Seven steel bars, 4.76 mm thick and 22 mm deep, guard each front lamp of a demolition robot, and one upright post must space them and carry the grille. Measured from the post's lower M8 bolt, the second bolt lies 28 mm back and 114 mm up. The lowest bar has its inner edge 19.5 mm forward and its underside 14 mm down; each further bar sits 23 mm higher and 5.5 mm farther back. The post lies flat against a bracket plate, and must not stand out past the bars' front edges. Two narrower combs, welded on at the bars' middle and rear end, are bolted to nothing. The grille weighs about 3 kg and is hit by rubble. 400 posts a year.

Holding seven curved bars at the right pitch while they are welded would take a fixture, unless the post does it. So I make the post a comb: seven notches, each 0.3 mm higher than a bar is thick, set the height and the setback of every bar. That holds a bar at this post only: 0.3 mm of play over 4.76 mm of plate lets its rear end, about 190 mm out to the side, rise or drop by 12 mm. The two other combs keep the pitch there, but hang on the bars, and all seven could still tilt together. So the two go on before the bars are welded, and all three combs stand on a flat table meanwhile: their feet are at one height, which levels the bars.

It is laser-cut from 4.76 mm S355, the same plate as the bars. The post is 46 mm wide and leans back by 37 mm over its 155 mm height, in line with the bars. The notches are up to 14.6 mm deep, so the bars stand at least 7 mm proud and take the rubble first. Behind the notches 31 mm of solid plate runs from end to end.

The two 9 mm bolt holes sit in that solid part. Both lie between two notches in height, with about 10 mm of steel to the rear edge.

The model, in CadQuery:

```python
"""Grille front post. X runs forward and Y up, from the floor under the robot's slewing axis; the lower bolt lies at (588, 892)."""

import cadquery as cq

T5 = 4.76
CLEAR = {3: 3.4, 4: 4.5, 5: 5.5, 6: 6.6, 8: 9, 10: 11, 12: 13.5, 16: 17.5, 20: 22}
GRILLE_LOW = 878
GRILLE_PITCH = 23
GRILLE_BARS = 7
GRILLE_RAKE = 5.5
GRILLE_BOLTS = ((588, 892), (560, 1006))


def grille_shift(k):
    return -k * GRILLE_RAKE


GRILLE_FOOT, GRILLE_TOP = GRILLE_LOW - 8, GRILLE_LOW + (GRILLE_BARS - 1) * GRILLE_PITCH + T5 + 4
back = (578, 541)
front = (624, 587)
bar_edge = lambda k: 607.5 + grille_shift(k)

# Slots for the bars, open to the front
slots = (
    cq.Workplane("XY")
    .pushPoints([(bar_edge(k), GRILLE_LOW + k * GRILLE_PITCH) for k in range(GRILLE_BARS)])
    .rect(100, T5 + 0.3, centered=False)
    .extrude(T5)
)

post = (
    cq.Workplane("XY")
    .polyline([(back[0], GRILLE_FOOT), (front[0], GRILLE_FOOT), (front[1], GRILLE_TOP), (back[1], GRILLE_TOP)])
    .close()
    .extrude(T5)
    .edges("|Z")
    .fillet(3)
    .cut(slots)
    .faces(">Z")
    .workplane(origin=(0, 0, 0))
    .pushPoints(GRILLE_BOLTS)
    .hole(CLEAR[8])
)

result = post
```
